Holds eleven supply terminals, up to 550 V, in one row on an earthed steel plate.

- Datum: plate top, at the row's centre.
- Plate: 2 mm thick, with a notch 127.2 mm long, open at the front, its rear edge 8.6 mm behind the row. M3 threads at x = ±69 mm.
- Each terminal: a 1.2 mm thick brass U with legs 4.8 mm wide, 12.4 mm over their outer faces, staked from below. The front leg is a solder tail.
- Under each terminal: an M4 nut, 7 mm across flats and 3.2 mm high, which must not turn.
- Ring lugs up to 8.5 mm wide must not swing together.
- A clear cover snaps on from above and needs a 0.6 mm catch along both sides.
- At each end: an earthed steel cap, seated 10 mm above the plate and held by the M3 screw. Its tab stands at x = ±63.1 mm, reaches 19.5 mm above the plate and keeps the cover from sliding off.
- Load: 100 N down on any screw.
- Flame-retardant; 2,000 a year.

Glass-filled, flame-retardant PBT is moulded in a plain two-plate tool, so every feature draws up or down, and the deep walls have draft.

The pitch is 11 mm: a 2 mm barrier and 9 mm of room for an 8.5 mm lug. Barriers rise 10.5 mm above the terminal seat to stop lugs swinging. They carry on 12 mm below the plate's top to part the solder tails. The end barriers are 3.5 mm thick.

Each pole has a hexagonal pocket that traps its nut in a 4.5 mm deck, and two slots for the legs. A chamber below leaves room for staking. The skirt round the chambers hangs through the notch and shields the legs from the plate's edge.

Beads along the barriers' tops stand 0.7 mm proud for the cover to catch. Ears with 10 mm bosses take the M3 screws.

A push of 100 N at mid-span gives 3,450 N·mm. The two side walls alone, 1.3 × 13.5 mm each, carry it at 44 MPa.

The model, in CadQuery:

```python
"""Primary block."""

from math import cos, radians, tan
import cadquery as cq

DRAFT, SLOPE = 0.5, tan(radians(1))  # 0.5 degrees on ribs, skirt and pockets; 1 degree on the long sides, the bosses and their bores
M4_CLEAR = 4.5
IN_POLES = 11
PITCH = 11
BLOCK_D, BODY_D, BASE_T, SEAT_Z, DECK_T = 18, 16, 3, 6, 4.5
RIB_T, END_RIB_T, RIB_H, RIB_DROP, SKIRT_DROP = 2, 3.5, 16.5, 12, 7.5  # wired end pole to its cap: 7.7 of air, 8.7 of creepage
EAR_L, EAR_SCREW, EAR_HOLE, BOSS_D, BOSS_H = 10, 6, 3.5, 7.4, 10
POCKET_W = 8.6
POCKET_D = 13.2
SEAT_PLAY = 0.2
TERMINAL_T = 1.2
TERMINAL_R = 1
TAIL_Y = 6.2
TAIL_W = 4.8
BEAD_Y, BEAD_Z, BEAD_UNDER = 9.7, 15.3, 2.6  # the cover clips over a bead on each barrier
COVER_R = 1
COVER_PLAY = 0.1
COVER_FLAT = BEAD_Y + COVER_PLAY - COVER_R
M4 = 4
NUT_M4 = (M4, 7, 3.2)


def block_length(poles):
    return poles * PITCH - RIB_T + 2 * END_RIB_T


def ear_x(poles):
    return block_length(poles) / 2 + EAR_SCREW


def pole_xs(poles):
    return [(k - (poles - 1) / 2) * PITCH for k in range(poles)]


def block_pockets(poles):
    """A chamber under each pole for the screw's tip and the terminal's legs"""
    return (
        cq.Workplane("XY", origin=(0, 0, -SKIRT_DROP))
        .pushPoints([(x, 0) for x in pole_xs(poles)])
        .rect(POCKET_W, POCKET_D)
        .extrude(SKIRT_DROP + SEAT_Z - DECK_T, taper=DRAFT)
    )


def block_profile():
    """A block seen from its end: it widens up to the beads, whose tops lead the cover on."""
    neck = BEAD_Z - BEAD_UNDER
    side = [(BLOCK_D / 2 - (neck + RIB_DROP) * SLOPE, -RIB_DROP), (BLOCK_D / 2, neck),
            (BEAD_Y, BEAD_Z), (COVER_FLAT, RIB_H)]
    return cq.Workplane("YZ").polyline(side + [(-y, z) for y, z in reversed(side)]).close()


poles = IN_POLES

length = block_length(poles)
pole_points = [(x, 0) for x in pole_xs(poles)]
block = cq.Workplane("XY").box(length + 2 * EAR_L, BLOCK_D, BASE_T, centered=(True, True, False))
for body, rib, back in ((SEAT_Z, RIB_H, BLOCK_D), (-SKIRT_DROP, -RIB_DROP, BODY_D / 2)):
    core = cq.Workplane("XY").rect(poles * PITCH, BODY_D).extrude(body, taper=DRAFT)
    # barriers between the screws, and between the tails
    barriers = (
        cq.Workplane("XY", origin=(0, back - BLOCK_D, 0))
        .rarray(PITCH, 1, poles - 1, 1)
        .rect(RIB_T, 2 * BLOCK_D)
        .extrude(rib, taper=DRAFT)
    )
    end_barriers = (
        cq.Workplane("XY", origin=(0, back - BLOCK_D, 0))
        .rarray(length - END_RIB_T, 1, 2, 1)
        .rect(END_RIB_T, 2 * BLOCK_D)
        .extrude(rib, taper=DRAFT)
    )
    block = block.union(core).union(barriers).union(end_barriers)
block = block.intersect(block_profile().extrude(length, both=True))

# a web and a boss under each end cap
webs = (
    cq.Workplane("XY")
    .rarray(length + EAR_SCREW - END_RIB_T, 1, 2, 1)
    .rect(EAR_SCREW, RIB_T)
    .extrude(SEAT_Z, taper=DRAFT)
)
block = block.union(webs)
for x in (-ear_x(poles), ear_x(poles)):
    boss = cq.Solid.makeCone(BOSS_D / 2 + BOSS_H * SLOPE, BOSS_D / 2, BOSS_H, pnt=cq.Vector(x, 0, 0))
    bore = cq.Solid.makeCone(EAR_HOLE / 2, EAR_HOLE / 2 + BOSS_H * SLOPE, BOSS_H, pnt=cq.Vector(x, 0, 0))
    block = block.union(cq.Workplane(obj=boss)).cut(cq.Workplane(obj=bore))

block = block.cut(block_pockets(poles))

seat = cq.Workplane("XY", origin=(0, 0, SEAT_Z))
screw_holes = seat.pushPoints(pole_points).circle(M4_CLEAR / 2).extrude(-DECK_T)
tail_slots = (
    seat.rarray(PITCH, 2 * TAIL_Y - TERMINAL_T, poles, 2)
    .rect(TAIL_W + SEAT_PLAY, TERMINAL_T + SEAT_PLAY)
    .extrude(-DECK_T)
)
# a nut lies trapped under each terminal
nuts = (
    seat.pushPoints(pole_points)
    .polygon(6, (NUT_M4[1] + SEAT_PLAY) / cos(radians(30)))
    .extrude(-NUT_M4[2] - SEAT_PLAY / 2, taper=DRAFT)
)
# room for the terminal's bends
bends = seat.pushPoints(pole_points).box(TAIL_W + 2 * SEAT_PLAY, 2 * (TAIL_Y + SEAT_PLAY), 2 * TERMINAL_R)
block = block.cut(screw_holes).cut(tail_slots).cut(nuts).cut(bends)

result = block
```
